An operator's push-button air valve needs a housing on the side of a 70 mm square beam with corners of 10 mm radius, its middle 5 mm above the beam's, behind a grab rail whose near side is 89 mm from the beam's face. The valve has a 12 mm threaded neck and behind the wall a block 22 × 30 mm, 22 mm deep with its sockets; beside it goes a label of 40 × 17 mm. Two 4 mm air tubes arrive along the beam in a 21 mm conduit, whose grommet wants a 25 mm hole in a thin wall. A 3 mm plate will close the outer end, and two M5 screws, 48 mm apart, run through the housing into the beam; the need is 60 a year.

Four walls of this housing are simply a piece of rectangular tube, and the beam closes one end, but for a slit under the top wall, which lies over the beam's rounded corner: 0.5 mm at the wall's inside, 1.3 mm at its outside. Sawing and drilling S235 tube, 70 × 50 × 2 mm, avoids folding and seam welds for 60 pieces.

Inside it is 46 mm high. The valve takes 22, and the other 24 lets the air tubes turn toward the conduit. The width of 66 mm inside gives the two long screws room on either side.

The length is 81 mm. With the 3 mm end plate that makes 84, so the box stays 5 mm behind the rail and is shielded from knocks. The M5 screws' heads take up that 5 mm, but they sit 10 mm below the middle of the 28 mm round rail and clear it by 1 mm. The rail covers them, so the box is screwed on before the rail.

The button's 12.3 mm hole is in the top wall, 37 mm from the beam, which leaves space for the label farther out. The grommet's hole is in a side wall, 44 mm out, so the conduit enters along the beam.

The part in build123d (millimetres):

```python
"""Button box. z = 0 is the beam's face, z runs outward from it, and y is up."""

from build123d import *

NECK_D = 12
BOX_W = 70
BOX_H = 50
BOX_L = 81
BOX_WALL = 2
BOX_R = 4
BOX_BUTTON = 37
BOX_GLAND = 44
BOX_GLAND_D = 25
UP = (Align.CENTER, Align.CENTER, Align.MIN)


def facing(origin, x, z):
    return Plane(origin, x_dir=x, z_dir=z).location


def rounds(*steps, mode=Mode.ADD):
    """Coaxial cylinders along z: (diameter, from, to)."""
    for d, z0, z1 in steps:
        with Locations((0, 0, z0)):
            Cylinder(d / 2, z1 - z0, align=UP, mode=mode)


def bores(*steps):
    rounds(*steps, mode=Mode.SUBTRACT)


def wall_holes(d, depth, places):
    """Holes that go in along -z of each place."""
    with Locations(*places):
        bores((d, -depth, 0))


with BuildPart() as p:
    with BuildSketch():
        RectangleRounded(BOX_W, BOX_H, BOX_R)
        RectangleRounded(BOX_W - 2 * BOX_WALL, BOX_H - 2 * BOX_WALL, BOX_R - BOX_WALL, mode=Mode.SUBTRACT)
    extrude(amount=BOX_L)
    wall_holes(NECK_D + 0.3, BOX_WALL, [facing((0, BOX_H / 2, BOX_BUTTON), (1, 0, 0), (0, 1, 0))])
    wall_holes(BOX_GLAND_D, BOX_WALL, [facing((BOX_W / 2, 0, BOX_GLAND), (0, 1, 0), (1, 0, 0))])

result = p.part
```
